Behind the driver of a simulator cabin, a wall closes the space between two side frames 1,382 mm apart, from the floor at z = 66 mm to a shelf at z = 826, with a horizontal plate joining its rear at z = 580 to 584; three are needed a year. With x from the cabin's middle, its rear carries a harness tensioner with a 170 mm square flange centred at x −370, z 705 on four M8 screws 144 mm apart, whose 75 mm strap passes forward at z 670 and can pull 5 kN, pressing the flange against the wall. Two loudspeakers behind it, at x ±523 and z 680, each with a 96 mm cone at z 652 and a 44 mm tweeter at z 739, must be heard, and a cable bundle in a grommet for a 70 mm hole passes at x 40, z 150.

The wall is one flat sheet of aluminium 5052, 1,382 × 760 × 4 mm, welded on all sides. A laser cuts the outline and every opening in one go.

The strap's pull presses the tensioner against the sheet, so its four screws, in 9 mm holes, only hold it in place. The flange ends 36 mm from the shelf above and 36 mm from the plate below. The strap pulls below the flange's middle, so the lower edge takes 5,000 × 156 / 242 = 3,200 N. A strip as wide as the flange would see 3,200 × 36 / 453 mm³ = 254 MPa, above the sheet's yield. The sheet beside it helps, though less on the outer side, where a loudspeaker's hole reaches down to z 600, so this spot needs a pull test, and a doubler if it sets.

The strap gets a 110 × 30 mm slot, which leaves 17.5 mm on each side. In front of each loudspeaker, a 120 mm hole at z 660 opens the wall for the cone, and a 60 mm hole at z 739, running into the large one, for the tweeter. The cable hole is 70 mm. A 120 mm hole alone, at z 680, would run from z 620 to 740 and hide about half of each tweeter and the lowest 16 mm of each cone. The two together clear the cone by at least 4 mm and the tweeter by 8 mm.

The model, in build123d:

```python
"""Seat bulkhead, lying flat with its rear face up: x is the cabin's x, and y is the height z."""

from build123d import *

def corners(x, y):
    return [(x, y), (-x, y), (-x, -y), (x, -y)]


def both_sides(half):
    """An outline that is symmetric about x = 0, from its right half."""
    return [*half, *[(-x, y) for x, y in reversed(half) if x]]


JOIST_BOX = (50, 50, 4)
DECK_T = 10
DECK_TOP = JOIST_BOX[1] + DECK_T
FLOOR_T, PANEL_T, SIDE_T = 6, 4, 6
FLOOR_TOP = DECK_TOP + FLOOR_T
TUB_HALF = 697
TANK_Z = 580
SHELF_Z = 826
REAR_SPEAKER = (523, 122)
TENSIONER_AT, TENSIONER_BOLTS = (-370, 705), corners(72, 72)
DRUM_D = 68
STRAP_T = 2
STRAP_Z = TENSIONER_AT[1] - (DRUM_D + STRAP_T) / 2
JUNCTION_AT = (-40, 150)
BULKHEAD_ENTRY_D = 70


def sized(d, points):
    return [(x, y, d) for x, y in points]


def plate(outline, thickness, holes=(), corner=0, windows=()):
    """A flat piece on z = 0. The outline is a diameter or a list of corners; holes are (x, y, d)."""
    with BuildPart() as flat:
        with BuildSketch() as face:
            if isinstance(outline, list):
                Polygon(*outline, align=None)
            else:
                Circle(outline / 2)
            for window in windows:
                Polygon(*window, align=None, mode=Mode.SUBTRACT)
            if corner:
                fillet(face.vertices(), corner)
            for x, y, d in holes:
                with Locations((x, y)):
                    Circle(d / 2, mode=Mode.SUBTRACT)
        extrude(amount=thickness, dir=(0, 0, 1))
    return flat.part


INSIDE_HALF = TUB_HALF - SIDE_T


def shifted(points, x, y):
    return [(x + u, y + v) for u, v in points]


holes = sized(9, shifted(TENSIONER_BOLTS, *TENSIONER_AT)) + [(-JUNCTION_AT[0], JUNCTION_AT[1], BULKHEAD_ENTRY_D)] + sized(120, both_sides([(REAR_SPEAKER[0], TANK_Z + 80)]))
holes += sized(60, both_sides([(REAR_SPEAKER[0], TANK_Z + PANEL_T + 155)]))  # for the tweeters; each runs into the cone's hole

result = plate(both_sides([(INSIDE_HALF, FLOOR_TOP), (INSIDE_HALF, SHELF_Z)]), PANEL_T, holes, windows=[shifted(corners(55, 15), TENSIONER_AT[0], STRAP_Z)])
```
